This part holds a sheet hood upright on the end of a scale's steel pedestal.

Measure from the middle of the pedestal top's front edge: x inward, y sideways, z up.

- The pedestal top is a steel plate 8 mm thick and 260 wide, with its upper face at z = 0.
- The hood's front wall has its inner face in the plane x = 0. It has four clearance holes for M5 screws at y = ±75, z = 29 and 57, worked from outside only.
- The hood weighs 3.5 kg, with its centre of mass about 85 mm inward.
- It comes off for service; the pedestal stays.
- A lifting weigh cell starts at x = 228 and must not be touched.
- Indoor use. Twelve are needed each year.

An angle answers both faces: a foot on the pedestal and an upright behind the hood's wall. It is laser cut and folded from 3 mm DC01, which welds readily to the pedestal's steel top.

The upright's outer face lies in the plane x = 0, so the hood sits flush with the pedestal. It is 72 high, 15 mm above the upper screws' centres, and 190 wide, 20 mm beyond them on each side. The foot reaches 40 mm inward, far short of the weigh cell.

The screws are worked from outside, so the threads must be captive. Four 7 mm holes take M5 rivet nuts. The hood's weight gives 34 N × 85 mm = 2.9 N m, and the 3 mm upright then carries 2900 / 285 = 10 MPa.

CAD program (FreeCAD, mm):

```python
"""Scale cover bracket. Here x runs outward from the axis of the machine's dial, and z up from the floor: the brief's datum lies at x = 763, y = 0, z = 868, and its x runs the other way."""

import math

import FreeCAD as App
import Part
from FreeCAD import Vector

EAST = Vector(1, 0, 0)
NORTH = Vector(0, 1, 0)
RIVET_NUT = {5: (7, 10, 5.5), 6: (9, 11, 6.5), 8: (11, 13, 8)}  # hole, length as set, thread; they take the screws in sheet and tube walls
SHEET = 2  # panels


def grid(xs, ys):
    return [(x, y) for x in xs for y in ys]


def both(size):
    return (-size, size)


def holes(screws, d, depth):
    """Holes of diameter d from the screws' seats to depth."""
    return [Part.makeCylinder(d / 2, depth, screw, -EAST) for screw in screws]


def nut_holes(screws, m, depth):
    return holes(screws, RIVET_NUT[m][0], depth)


def folded(corner, foot, top, start, end, t, r):
    """Sheet folded once, from a foot along x to an upright along z. corner: the sharp corner of its outer face; r: the inside radius."""
    x, z = corner.x, corner.z
    cx, cz = x - t - r, z + t + r  # centre of the bend

    def at(px, pz):
        return Vector(px, start, pz)

    def bend(radius):
        s = radius * math.sqrt(0.5)
        return Part.Arc(at(cx, cz - radius), at(cx + s, cz - s), at(cx + radius, cz)).toShape()

    section = Part.Wire([
        Part.makeLine(at(foot, z), at(cx, z)),
        bend(r + t),
        Part.makeLine(at(x, cz), at(x, top)),
        Part.makeLine(at(x, top), at(x - t, top)),
        Part.makeLine(at(x - t, top), at(x - t, cz)),
        bend(r),
        Part.makeLine(at(cx, z + t), at(foot, z + t)),
        Part.makeLine(at(foot, z + t), at(foot, z)),
    ])
    return Part.Face(section).extrude(NORTH * (end - start))


PEDESTAL_X = (427, 763)
PEDESTAL_Z = (80, 868)
HEAD_SCREWS = [Vector(PEDESTAL_X[1] + SHEET, y, z) for y, z in grid(both(75), (897, 925))]

bracket = folded(Vector(PEDESTAL_X[1], 0, PEDESTAL_Z[1]), PEDESTAL_X[1] - 40, 940, -95, 95, 3, 3)
bracket = bracket.cut(nut_holes(HEAD_SCREWS, 5, 8))

result = bracket
Part.show(result)
```
